- Lifts and lowers a butterfly's two wing hinges from a crank. 200 a year.
- Datum: crankpin height, on the centre plane; Y up, Z forward of the swing axis of a guide.
- Crankpin: 4 mm across, at Z = 2, between bosses 4.4 mm apart, which reach 4.4 mm from its axis. The crank wobbles, so leave about 0.5 mm each side.
- Guide: slot 5.3 mm wide from Z = -1.4, round in front to 2.95, with a keyway 3.7 mm wide to Z = 5.4. In the guide's lower half both are 0.4 mm wider. The lower end goes in from above. The guide covers Y = 29 to 41 at the top of the stroke and 52 to 64 at the bottom. The rod must not twist freely.
- Wing pins: 2.4 mm across, at Y = 71.6 and X = ±2.4, free over 9.6 mm from Z = -1.6 to 8, sloping 5° down rearward. The wings droop to 24° below level and leave 3.3 mm free round each pin's axis. They come in from above between their seats.
- Body: its peg, 2 by 2.8 mm, starts at Z = 1.1 and reaches down to Y = 66. Small pads on it crush in a socket of 2.2 by 3 mm. Behind it is a lip to catch, 1.2 mm wide, which reaches back to Z = -0.2 and has its upper edge at Y = 68.6. Above the peg a keel 2 mm wide stands between the wing pins and keeps them apart; over the keel the body is 3.5 mm wide. Releasable.
- Load: 3 N up at one pin; 55 N mm of nodding.

The lower end must pass the guide, so the eye is only 3.4 mm wide and fits the keyway. That leaves the keyway empty above it. From Y = 37 a key grows out of the shank, full by 43, and fills the slot to limit twist. It is only part-grown where the guide sits at the top of the stroke, so the twist is greatest there.

The shank is 5 mm wide and 4 mm deep with a flat back. It prints in PLA on that back, and hooks, latch and shank all work along the layers.

The head has two hooks, 1.6 mm thick round seats of 2.8 mm, but cut flat on top, which leaves 1.1 mm above the pins. They open toward the middle: a pin drops between them and slides outward under its hook, where the body's keel keeps it. An upward pull then bears on solid plastic, not on a spring.

The body's peg goes into a socket between the seats. A tongue 0.9 mm thick in the rod's back clicks over its lip. It moves 0.4 mm over 8.7 mm, a strain of 0.7%, and can be pried back.

The part in CadQuery (millimetres):

```python
"""Rod. Eye, shank and head. Y runs up the rod from the crankpin, Z forward."""

import math
import cadquery as cq

RUN = 0.25
CLOSE = 0.2  # pivots whose play shows at the wings
SNUG = 0.1
LEAD_IN = 0.4
EDGE = 0.3
ROD_LONG = 71.6  # crankpin to wing roots
HINGE_X = 2.4
HINGE_TILT = 5  # the wing roots slope down toward the tail
CRANKPIN_R = 2
ROD_R = 2.5
ROD_FLAT = 1.5  # its back is flat and square
ROD_BACK = -1.2  # from the guide's swing axis
ROD_AHEAD = ROD_BACK + ROD_FLAT
EYE_R, EYE_FLARE = 3.2, 14
EYE_WIDE, EYE_BEVEL = 3.4, 1.8
EYE_AHEAD = ROD_BACK + EYE_R
EYE_FRONT = EYE_AHEAD + EYE_R
SHANK_START = 5
FEATHER_START, FEATHER_FULL = 37, 43  # a feather key fills the keyway that the eye needs in the guide, and keeps the rod from twisting
HEAD_FRONT = 7.6
HEAD_CHIN, FLANK_SLOPE = 2.2, 31
WING_PIN_R, HOOK_THICK, HOOK_TOP = 1.2, 1.6, 2.5
SEAT_R = WING_PIN_R + CLOSE
HOOK_R = SEAT_R + HOOK_THICK
LATCH_WIDE, LATCH_THICK, LATCH_BARB = 1.2, 0.9, 0.5  # a tongue in the head's back holds the body
LATCH_ROOT, LATCH_CATCH, LATCH_TIP, LATCH_GAP = 11.5, 2.8, 1.6, 0.4
LATCH_FACE = ROD_BACK + LATCH_THICK
THORAX_HALF = 1.75
KEEL_HALF = HINGE_X - SEAT_R
PEG_BACK, PEG_FRONT, PEG_END, LIP_END = 1.1, 3.9, 5.6, 4


def u_section(plane, radius, flat, ahead):
    """Half round above, square below."""
    return (
        plane.moveTo(radius, ahead - flat)
        .lineTo(radius, ahead)
        .threePointArc((0, ahead + radius), (-radius, ahead))
        .lineTo(-radius, ahead - flat)
        .close()
    )


def hook_section(plane):
    """Half of the rod's head, seen along the wing pins: two stiff hooks that open toward the gap between them."""
    slope, gap = math.radians(FLANK_SLOPE), THORAX_HALF + SNUG
    flank = (HINGE_X + HOOK_R * math.cos(slope), -HOOK_R * math.sin(slope))
    neck = flank[1] - (flank[0] - ROD_R) / math.tan(slope)
    return (
        plane.moveTo(0, neck)
        .lineTo(ROD_R, neck)
        .lineTo(*flank)
        .threePointArc((HINGE_X + HOOK_R, 0), (HINGE_X + math.sqrt(HOOK_R**2 - HOOK_TOP**2), HOOK_TOP))
        .lineTo(gap, HOOK_TOP)
        .lineTo(gap, math.sqrt(SEAT_R**2 - (HINGE_X - gap) ** 2))
        .threePointArc((HINGE_X + SEAT_R, 0), (HINGE_X, -SEAT_R))
        .lineTo(0, -SEAT_R)
        .close()
    )


def eye_section(plane, front):
    """Of the eye's flare and of the key: flat at the back and the sides, round in front."""
    ahead = front - EYE_WIDE / 2
    return u_section(plane, EYE_WIDE / 2, ahead - ROD_BACK, ahead)


overhang, groove = HEAD_FRONT - EYE_FRONT + EDGE, LATCH_WIDE + 2 * LATCH_GAP
on_back = (True, False, False)

# Head, with its chin sloping back to the shank
head = (
    hook_section(cq.Workplane("XY", origin=(0, 0, -HEAD_FRONT)))
    .extrude(2 * HEAD_FRONT)
    .mirror("YZ", union=True)
    .rotate((0, 0, 0), (1, 0, 0), -HINGE_TILT)
    .translate((0, ROD_LONG, 0))
)
behind = (
    cq.Workplane("XY", origin=(0, ROD_LONG, ROD_BACK))
    .rect(4 * HEAD_FRONT, 4 * HEAD_FRONT)
    .extrude(-2 * HEAD_FRONT)
)
chin = (
    cq.Workplane("YZ", origin=(0, ROD_LONG - HEAD_CHIN, HEAD_FRONT))
    .polyline([(overhang, overhang), (-PEG_END, overhang), (-PEG_END, -overhang), (-overhang, -overhang)])
    .close()
    .extrude(HINGE_X + HOOK_R, both=True)
)
rod = head.cut(behind).cut(chin)

# Shank, flaring into the eye below and into the key above
shank = u_section(
    cq.Workplane("XZ", origin=(0, SHANK_START, 0)), ROD_R, ROD_FLAT, ROD_AHEAD
).extrude(SHANK_START - (ROD_LONG - LIP_END))
rod = rod.union(shank)
for slim, full in ((EYE_FLARE, 0), (FEATHER_START, FEATHER_FULL)):
    start = eye_section(cq.Workplane("XZ", origin=(0, slim, 0)), ROD_AHEAD + ROD_R - EDGE)
    rod = rod.union(eye_section(start.workplane(offset=slim - full), EYE_FRONT).loft())
key = eye_section(cq.Workplane("XZ", origin=(0, FEATHER_FULL, 0)), EYE_FRONT).extrude(
    FEATHER_FULL - (ROD_LONG - LIP_END)
)
eye = (
    u_section(cq.Workplane("YZ", origin=(-EYE_WIDE / 2, 0, 0)), EYE_R, EYE_R, EYE_AHEAD)
    .extrude(EYE_WIDE)
    .faces("<Z")
    .edges("|X")
    .chamfer(EYE_BEVEL)
)
crankpin = (
    cq.Workplane("YZ", origin=(0, 0, EYE_AHEAD))
    .circle(CRANKPIN_R + CLOSE)
    .extrude(EYE_WIDE, both=True)
)
rod = (
    rod.union(key)
    .union(eye)
    .cut(crankpin)
    .edges("%CIRCLE")
    .filter(lambda edge: math.isclose(edge.radius(), CRANKPIN_R + CLOSE, abs_tol=1e-6))
    .chamfer(EDGE)
)

# Socket for the body's peg, and room for its lip
socket = cq.Workplane("XY", origin=(0, ROD_LONG - PEG_END, PEG_BACK)).box(
    2 * (KEEL_HALF + SNUG), PEG_END, PEG_FRONT - PEG_BACK + 2 * SNUG, centered=on_back
)
lip = cq.Workplane("XY", origin=(0, ROD_LONG - LIP_END - RUN, ROD_BACK)).box(
    LATCH_WIDE + 2 * SNUG, LIP_END, PEG_BACK - ROD_BACK, centered=on_back
)
rod = rod.cut(socket).cut(lip)

# The latch lies flush in a groove, and bends along the layers.
latch_room = cq.Workplane("XY", origin=(0, ROD_LONG - LATCH_ROOT, ROD_BACK)).box(
    groove, LATCH_ROOT, LATCH_THICK + LATCH_BARB, centered=on_back
)
latch = (
    cq.Workplane("YZ", origin=(0, ROD_LONG, LATCH_FACE))
    .polyline([
        (-LATCH_ROOT, -LATCH_THICK),
        (-LATCH_TIP, -LATCH_THICK),
        (-LATCH_TIP, 0),
        (LEAD_IN - LATCH_CATCH, LATCH_BARB),
        (-LATCH_CATCH, LATCH_BARB),
        (-LATCH_CATCH, 0),
        (EDGE - LATCH_ROOT, 0),
        (-LATCH_ROOT, EDGE),
    ])
    .close()
    .extrude(LATCH_WIDE / 2, both=True)
)
result = rod.cut(latch_room).union(latch)
```
